In a small printer mechanism, moulded gears turn on fixed studs outside a steel side frame. We need the stud that carries them.

- Datum: the frame's outer face. The frame is 1.52 mm sheet with a 3.0 mm hole for the stud.
- The gears have 4.1 mm bores and fill the length from 3.5 to 18.0 mm out. On one stud this is a single double gear, on the other two gears that turn at different speeds, up to about 1,040 rpm.
- They must run freely, without rubbing on the frame, and come off for service.
- Worst load: 20 N across the stud, 5 mm out.
- Nothing may reach further out than 22 mm.
- Dry office air, up to 45 °C.
- 60,000 a year, two in each mechanism.

At 60,000 a year a plain stepped pin should be cold-headed, not turned, so I choose cold-heading steel, zinc plated, and rivet its 2.95 mm tail over behind the sheet.

A 6 mm shoulder stands 3.4 mm high and keeps the gears off the frame. From there a 3.9 mm journal runs out to 19.8 mm. In the 4.1 mm bores that leaves 0.2 mm, enough for moulded holes. The groove for a 3.2 mm E-ring puts the ring's underside at 18.1, so the gears float 0.1 mm at each end, and they come off when the ring is pulled. Heading cannot form this groove, so it is rolled in afterwards, before plating.

The weakest section is the tail at the sheet: 20 N × 5 mm = 100 N mm on a 2.95 mm round gives 40 MPa, which is low for this steel. The shoulder also bears on the sheet around the hole.

The part in CadQuery (millimetres):

```python
"""Gear stud, drawn as riveted into the frame, whose outer face is z = 0. It is supplied with a straight tail, about 2.8 long."""

import cadquery as cq

THICK = 1.52
PIVOT = 4
PLAY = 0.1
FACE = 3
GEAR_OUT = 3.5
RIBBON_GEAR_OUT = 15


def turned(*profile):
    """Revolves a profile of (diameter, z) about z."""
    return (
        cq.Workplane("XZ")
        .polyline([(d / 2, z) for d, z in profile])
        .close()
        .revolve(360, (0, 0, 0), (0, 1, 0))
    )


def ring_groove(d, z, width=0.7):
    """The groove of a DIN 6799 ring round z, to be cut."""
    return turned((d, z - width / 2), (12, z - width / 2), (12, z + width / 2), (d, z + width / 2))


def stud(*steps, sheet=THICK, tail=3, groove=None):
    """steps: (diameter, top) from the sheet upward; groove: (diameter, underside of the E-ring in it)."""
    profile, z = [(0, -sheet - 0.6), (tail + 1.2, -sheet - 0.6), (tail + 1.2, -sheet), (tail - 0.05, -sheet), (tail - 0.05, 0)], 0
    for d, top in steps:
        profile += [(d, z), (d, top)]
        z = top
    pin = turned(*profile, (0, z)).faces(">Z").edges().chamfer(0.25)
    if groove:
        pin = pin.cut(ring_groove(groove[0], groove[1] + 0.3))
    return pin


low = GEAR_OUT
high = RIBBON_GEAR_OUT + FACE
shoulder = 6

result = stud((shoulder, low - PLAY), (PIVOT - PLAY, high + 1.8), groove=(3.2, high + PLAY))
```
